Two speed levers sit side by side on the front of a drill's iron gearbox. Behind each, a disc like this gives the lever's spring ball its positions. Angles are from straight up, anticlockwise positive, seen from the front.

- Lever shaft: 12 mm, passing through the middle.
- Ball: 8 mm, 23 mm from the axis, pressed on with 115 N.
- Positions: one lever stops at -15, 0 and 15 degrees, the other at -17.9, 3.7 and 17.9. Each must hold against 1.8 N m from the gears hanging on it.
- The ball must not touch the soft casting behind.
- Room: a 61 mm hole in the front plate. The lever's hub turns 0.2 mm in front of the disc, so nothing may stand out.
- 600 a year.

The two levers need different stops, but one disc can hold both sets: one at the top, the other at the bottom. Turned half round, the same piece serves the other lever, and there is only one item to make and stock.

It is a ring 60 mm across, 3 mm thick, with a 13 mm bore that clears the shaft. The stops are 7 mm holes right through. The ball sinks 2.1 mm into them, so it stays off the iron behind.

Stops 15 degrees apart lie only 6 mm apart on the ball's circle, so neighbouring holes run into each other. I accept this: the cusps left between them still lift the ball by at least 1.5 mm, and it holds about 4 N m before friction.

Those cusps take most of the wear, so I turn the disc from 42CrMo4 and harden it. Two countersunk M4 screws, level with the axis and clear of both sets of holes, hold it flush.

CAD program (FreeCAD, mm):

```python
"""Detent disc."""

import FreeCAD as App
import Part
from FreeCAD import Vector
from math import asin, cos, degrees, radians, sin


def polar(r, angle):
    return r * cos(radians(angle)), r * sin(radians(angle))


SPEED_FACE = 14
SPEED_SHIFT = 30
RANGE_SHIFT = 39
THIRD_Z = 65
BULL_FACE = 22
SECOND_Z = THIRD_Z + SPEED_FACE + 1 + SPEED_SHIFT
RANGE_Z = SECOND_Z - RANGE_SHIFT
LEVER_Z = 102
SHIFT_D = 12
DETENT_R = 23
RANGE_ARM = 64
SPEED_ARM = 116
RANGE_GROOVE = SHIFT_D + 1
RANGE_ARM_ANGLE = degrees(asin((RANGE_Z + SPEED_FACE + RANGE_GROOVE / 2 - LEVER_Z) / RANGE_ARM))
RANGE_THROW = degrees(asin((SECOND_Z + SPEED_FACE + RANGE_GROOVE / 2 - LEVER_Z) / RANGE_ARM)) - RANGE_ARM_ANGLE
NEUTRAL_SHIFT = (BULL_FACE + RANGE_SHIFT - SPEED_FACE + RANGE_GROOVE - SHIFT_D) / 2  # both ranges are 1.5 out of mesh, with the cluster hanging on its shoe
RANGE_NEUTRAL = degrees(asin(sin(radians(RANGE_ARM_ANGLE)) + NEUTRAL_SHIFT / RANGE_ARM)) - RANGE_ARM_ANGLE
SPEED_THROW = degrees(asin(SPEED_SHIFT / SPEED_ARM))
DETENT_DISC_D, DETENT_DISC_T = 60, 3  # hardened, behind each hub
SCREW_D, SCREW_CLEARANCE = 4, 4.5  # ISO10642
DEEP_DETENT = 7


def disc(d, x=0, y=0):
    return Part.makeCylinder(d / 2, DETENT_DISC_T, Vector(x, y, -DETENT_DISC_T))


def disc_detents():
    """The three speeds at the top; at the bottom, the two ranges and their neutral."""
    speeds = [90 + a for a in (-SPEED_THROW, 0, SPEED_THROW)]
    ranges = [-90 - RANGE_THROW / 2 + a for a in (0, RANGE_NEUTRAL, RANGE_THROW)]
    return [polar(DETENT_R, a) for a in speeds + ranges]


part = disc(DETENT_DISC_D).cut(disc(SHIFT_D + 1))

for x, y in disc_detents():
    part = part.cut(disc(DEEP_DETENT, x, y))

sink = 1.12 * SCREW_D
for x in (-20, 20):
    part = part.cut(disc(SCREW_CLEARANCE, x))
    part = part.cut(Part.makeCone(0, sink, sink, Vector(x, 0, -sink)))

result = part.removeSplitter()
Part.show(result)
```
